- Four of these posts end the stroke of a press die. Setters sometimes close the 800 kN press with no strip in it, and the posts must then take the full force undamaged: 200 kN each, shared evenly.
- Each stands on the upper half's steel shoe, 45 mm thick. At the bottom of the stroke its free end meets a flat partner on the lower half, 105 mm from the shoe.
- The four must be equal in height within 0.02 mm.
- When the punches are sharpened the posts are shortened by as much, 3 mm in all.
- Nothing may stand proud of the free end.
- Clear space round the axis: 20 mm radius.
- The half hangs over the work, in oil and vibration, and setters should see the posts easily.
- Yearly need: four.

A full press blow with no strip sets the section. The post is a 36 mm round, 105 mm high, held by one M10 screw along its axis. Its smallest face is the free end, 34 mm across within its chamfer, with an 18 mm bore: 200 kN / 653 mm2 = 306 MPa. Soft C45 yields at about 305 MPa, so the post is quenched and tempered to 28 HRC.

The screw head sits 45 mm down an 18 mm counterbore. That keeps it far below the face even after 3 mm has been ground away, and an 80 mm screw then reaches 20 mm into the shoe. The rest of the bore is 11 mm, which leaves a broader foot, 813 mm2, on the softer shoe.

Posts are turned and drilled from both ends, then ground as a set of four, which makes them equal. They are painted yellow with the ends masked, because paint there would alter the height.

The part in build123d (millimetres):

```python
"""Stop post."""

from build123d import *

UP = (Align.CENTER, Align.CENTER, Align.MIN)
EDGE = 1
POST_D = 36
POST_H = 105
POST_SEAT = 45
CLEARANCE = {4: 4.5, 6: 6.6, 8: 9, 10: 11, 16: 17.5}
COUNTERBORE = {4: 8, 6: 11, 8: 14, 10: 18}

with BuildPart() as post:
    Cylinder(POST_D / 2, POST_H, align=UP)
    chamfer(post.edges().filter_by(GeomType.CIRCLE), EDGE)
    with Locations((0, 0, POST_H)):
        CounterBoreHole(CLEARANCE[10] / 2, COUNTERBORE[10] / 2, POST_SEAT)

result = post.part
```
